Behind a robot's shoulder, away from the weld, this cover shields the front of a balancing cylinder from dust and knocks, and a second cover closes the rear. Take the pivot as datum, with the cylinder's axis running forward. The 70 mm trunnions lie across the pivot, between ears 136 mm to each side. Two pressure vessels reach 168 mm above and below the axis, from 227 to 395 mm ahead. Pads at 501 mm have M6 threads 38 mm to the sides and 85 mm up and down, round a 56 mm gland. The rod ends in an eye 76 mm in diameter and 40 mm wide, and the cover must go on over it. A pressure gauge and a filling coupling face forward, 18 mm to the right of the middle, looking forward, and 121 mm above and below the axis; both must be usable with the cover on. Yearly need: 1,500.

I mould a deep shell in black polypropylene, which stands oil and needs no paint. The section is an octagon of 256 x 384 mm at the pivot. That keeps 8 mm from each ear and still encloses the vessels. It narrows by 12 mm a side over 455 mm, so the part leaves its mould, and then closes to a nose at 505.

Walls are 4 mm throughout. A sunk panel 104 mm wide in each side breaks up the large flat and stiffens it. The notches round the trunnions open toward the joint and have flanks of about 7°, so the core can shut off on them without side slides.

The nose has a 92 mm opening for the gland, which also passes the rod's eye, 86 mm from corner to corner, and two 38 mm windows for gauge and coupling. Its four holes are 9 mm, wide enough for metal bushes that take the M6 screws' clamping force off the plastic.

The model, in build123d:

```python
"""Front balance cover. The origin is the pivot; z runs forward along the cylinder's axis, x to the left and y up."""

import math
from collections import namedtuple
from build123d import *

PITCH = {3: 0.5, 4: 0.7, 5: 0.8, 6: 1, 8: 1.25, 10: 1.5, 12: 1.75, 16: 2, 20: 2.5}  # ISO 261
Holes = namedtuple("Holes", "at spots d depth tap thread pitch seat", defaults=(0, 0, 0, None))  # into the face `at`; seat: a counterbore's diameter and depth


def up(x=0, y=0, z=0):
    return Plane((x, y, z), (1, 0, 0), (0, 0, 1))


def down(x=0, y=0, z=0):
    return Plane((x, y, z), (1, 0, 0), (0, 0, -1))


def ahead(x=0, y=0, z=0):
    return Plane((x, y, z), (0, 1, 0), (1, 0, 0))


def corners(w, h, x=0, y=0):
    return [(x + a * w / 2, y + b * h / 2) for a, b in ((1, 1), (-1, 1), (-1, -1), (1, -1))]


def octagon(w, h, flat_w, flat_h, r=0):
    quarter = [(w / 2, flat_h / 2), (flat_w / 2, h / 2)]
    half = quarter + [(-x, y) for x, y in quarter[::-1]]
    return [(x, y, r) for x, y in half + [(-x, -y) for x, y in half]]


def tapped(at, spots, size, thread, pitch=None):
    pitch = pitch or PITCH[size]
    return Holes(at, spots, round(size - pitch, 1), thread + math.ceil(3 * pitch), size, thread, pitch)


CENTRE = [(0, 0)]
SHROUD = (256, 384, 124, 170)  # width, height and the flats of each
SHROUD_WALL, SHROUD_PANEL, PANEL_LEAN = 4, 104, 2.5  # a sunk panel in each side runs out at the nose
SHROUD_FRONT = [(1, 0), (455, 12), (505, 44)]  # distance from the pivot, and how far the wall has drawn in
SHROUD_NOTCH = [(-44, -9), (44, -9), (38, 42, 30), (-38, 42, 30)]  # round the trunnions
SHROUD_FIXING = corners(76, 170)
BUSH_D = 9
MANOMETER_TAP, FILLING_TAP = [tapped(ahead(462, -18, z), CENTRE, 10, 12, 1) for z in (121, -121)]  # each behind a window in the nose; placed in the cylinder's own frame, x forward and z up
WINDOW_D = 38
CUT = Mode.SUBTRACT


def outline(points, at=Plane.XY):
    """A sketch through (x, y) or (x, y, corner radius)."""
    with BuildSketch(at) as sketch:
        with BuildLine():
            Polyline(*[p[:2] for p in points], close=True)
        make_face()
        for x, y, r in [p for p in points if len(p) > 2 and p[2]]:
            fillet(sketch.vertices().sort_by_distance((x, y, 0))[0], r)
    return sketch.sketch


def prism(points, at, height, mode=Mode.ADD):
    return extrude(outline(points, at), amount=height, dir=at.z_dir, mode=mode)


def turned(profile, at=Plane.XY, mode=Mode.ADD):
    """Revolves (radius, z) about the normal of `at`."""
    return revolve(outline(profile, Plane(at.origin, at.x_dir, -at.y_dir)), Axis(at.origin, at.z_dir), mode=mode)


def sleeve(d, z0, z1, hole=0):
    return [(hole / 2, z0), (d / 2, z0), (d / 2, z1), (hole / 2, z1)]


def boss(at, d, depth, draft=3, mode=Mode.ADD):
    """A round boss with draft, whose top is `at`; here it only cuts openings."""
    return turned([(0, 0), (d / 2, 0), (d / 2 + depth * math.tan(math.radians(draft)), -depth), (0, -depth)], at, mode)


def shroud_body(stations, wall=0):
    """The faceted cover of the counterbalance along z, or the room in it."""
    w, h, flat_w, flat_h = SHROUD
    (start, _), (knee, drawn), (end, nose) = stations
    rows = [(start - wall, 0), (knee - wall * 0.3, drawn), (end - wall, nose - wall * 0.4)]
    with BuildPart() as cover:
        add(Solid.make_loft([outline(octagon(w - 2 * (t + wall), h - 2 * (t + wall), flat_w - 1.1 * (t + wall), flat_h - 0.6 * (t + wall), 22 - wall), up(z=z)).wire() for z, t in rows], ruled=True))
        if stations is SHROUD_FRONT:
            half = SHROUD_PANEL / 2 + 0.4 * wall
            for turn in (0, 180):
                prism([(0, -half), (20, -half - 20), (20, half + 20), (0, half)], Plane(Rot(0, 0, turn) * Pos(w / 2 + 1.5 - wall, 0) * Rot(0, -PANEL_LEAN, 0)), end, CUT)
    return cover.part


def shroud_openings(stations, mode):
    end = stations[-1][0]
    prism(SHROUD_NOTCH, ahead(-200), 400, mode)
    for x, y in SHROUD_FIXING:
        turned(sleeve(BUSH_D, end - SHROUD_WALL, end), up(x, y), mode)
    if stations is SHROUD_FRONT:
        boss(down(z=end - SHROUD_WALL), 92, SHROUD_WALL, mode=mode)
        for taps in (MANOMETER_TAP, FILLING_TAP):
            boss(down(taps.at.origin.Y, taps.at.origin.Z, end - SHROUD_WALL), WINDOW_D, SHROUD_WALL, mode=mode)


stations = SHROUD_FRONT

with BuildPart() as cover:
    add(shroud_body(stations))
    add(shroud_body(stations, SHROUD_WALL), mode=CUT)
    shroud_openings(stations, CUT)

result = cover.part
```
